Round acetal carriers, 80 mm across with a 6 mm high foot, leave a 290 mm wide belt and must slide down to a narrow belt that crosses in front and runs to the left. The datum is the wide belt's centre line, where it meets the near edge of the narrow belt's surface: the wide belt's surface is 45 mm higher, and its 34 mm end roller, under 1 mm of belt, has its axis 147.5 mm back. The narrow belt's flat run ends 50 mm to the right. There its roller's bearing block rises 4 mm above the belt's surface, from 10.5 to 24.5 mm back and from 29 to 71 mm to the right. A 20 mm square beam below, which can be set to any slope, has its axis 91.7 mm back and 17.5 mm above the narrow belt's surface. It takes M5 studs at 90 mm left and 50 mm right. A 0.5 mm film with a friction of 0.1 will cover most of the surface. Carriers weigh 0.15 kg; one piece a year.

Between the belts there is room for a sheet 135 mm long at 16°. Its underside passes 0.6 mm above the bearing block. It steps down about 4 mm at each end, so no carrier catches an edge. The slope would still slide with a friction of 0.29, well above the film's 0.1.

The outline does the steering. A carrier at the wide belt's right edge has its centre 105 mm out, beyond the narrow belt's flat run. The right lip therefore slants from 144 mm at the head to 78 at the foot, and brings it back. On the left the sheet reaches out to 270 mm from the centre line at the foot. Its slanted lip pushes a carrier off the ramp while the belt draws it along.

The lips are 10 mm high, 8 above the film, so they bear on the carrier's foot. The piece is 1.5 mm stainless, laser-cut and folded, with two holes for clinched M5 studs. Its exposed edges are broken by 0.3 mm all the way. A wheel must stop 15 mm short of the lips. Alone it would leave sharp the ends of the foot and the head, the lips' upright ends and the bare edge between the two left lips, and with them the 120° corner at the foot's left end, where the lip begins and a hand can meet it. These are broken by 0.3 mm too, with a hand file, before the ramp is fitted.

CAD program (CadQuery, mm):

```python
"""Ramp. The origin lies on the lower edge of its foot, on the wide belt's centre line, 1.5 mm behind the brief's datum and 2 mm above it.
x runs to the right, y up the slope, and z out of the face that the carriers slide on."""

import math

import cadquery as cq

EDGE_BREAK = 0.3  # at 45 degrees, on the cut edges that a hand meets; a sheet that isn't yet dressed lacks it
SHEET_T = 1.5
RAMP_L = 135
RAMP_LIP = 10
RAMP_FOOT, RAMP_HEAD = (-270, 78), (-144, 144)  # lower and upper edge, from the upper belt's middle
RAMP_KNEE, KNEE_RELIEF = 72, 8  # from here the left lip sweeps along the front belt, which draws the carrier off the ramp
RAMP_BEAM = 91
RAMP_STUDS = (-90, 50)
Y = cq.Vector(0, 1, 0)
Z = cq.Vector(0, 0, 1)


def section(start, end):
    """A workplane across the line at its end, with x away from the base and y up. It extrudes back to start."""
    run = end - start
    return cq.Workplane(cq.Plane(origin=end, xDir=run.cross(Z), normal=run * -1))


def flange(start, end, height, t):
    """A flange folded up at an inside radius of t. The bend begins on the line start to end, with the base to its left."""
    s = math.sqrt(0.5)
    return (
        section(start, end)
        .moveTo(0, 0)
        .threePointArc((2 * t * s, 2 * t * (1 - s)), (2 * t, 2 * t))
        .lineTo(2 * t, height)
        .lineTo(t, height)
        .lineTo(t, 2 * t)
        .threePointArc((t * s, 2 * t - t * s), (0, t))
        .close()
        .extrude((end - start).Length)
    )


def dressed_flange(start, end, height, t):
    """A flange with the edges of its top and of both its upright ends broken."""

    def is_cut(edge):
        if edge.Length() > height:  # along the flange
            return edge.Center().z > height - t / 2
        return edge.BoundingBox().zmax > 1.5 * t  # an end's lowest edge is its root in the base

    return flange(start, end, height, t).edges().filter(is_cut).chamfer(EDGE_BREAK)


def side_break(start, end):
    """Breaks both edges of the base's cut side from start to end, with the base to its left. It stops square at an inside corner, as a file does."""
    middle = SHEET_T / 2
    return (
        section(start, end)
        .polyline([
            (middle - EDGE_BREAK, middle),
            (-1 - EDGE_BREAK, -1),
            (1, -1),
            (1, SHEET_T + 1),
            (-1 - EDGE_BREAK, SHEET_T + 1),
        ])
        .close()
        .extrude((end - start).Length)
    )


dressed = True

toe, foot = cq.Vector(RAMP_FOOT[0], 0, 0), cq.Vector(RAMP_FOOT[1], 0, 0)
right, left = cq.Vector(RAMP_HEAD[1], RAMP_L, 0), cq.Vector(RAMP_HEAD[0], RAMP_L, 0)
knee = cq.Vector(RAMP_HEAD[0], RAMP_KNEE, 0)
along = (toe - knee).normalized()
above, below = knee + Y * KNEE_RELIEF, knee + along * KNEE_RELIEF  # the left lips end here, and leave the edge between them bare
fold = dressed_flange if dressed else flange

part = cq.Workplane("XY").polyline([toe, foot, right, left, knee]).close().extrude(SHEET_T)
for start, end in ((foot, right), (left, above), (below, toe)):
    part = part.union(fold(start, end, RAMP_LIP, SHEET_T))

if dressed:
    for start, end in ((toe, foot), (right, left), (above, knee), (knee, below)):
        part = part.cut(side_break(start, end))
    a, b = cq.Vector(EDGE_BREAK, 0, 0), along.cross(Z) * EDGE_BREAK  # from the toe, along the foot and along the lip's end
    part = part.cut(
        cq.Workplane("XY").polyline([toe + a, toe + b, toe - a - b]).close().extrude(2 * SHEET_T)
    )

# flush clinch studs
part = part.cut(
    cq.Workplane("XY").pushPoints([(x, RAMP_BEAM) for x in RAMP_STUDS]).circle(5 / 2).extrude(SHEET_T)
)

result = part
```
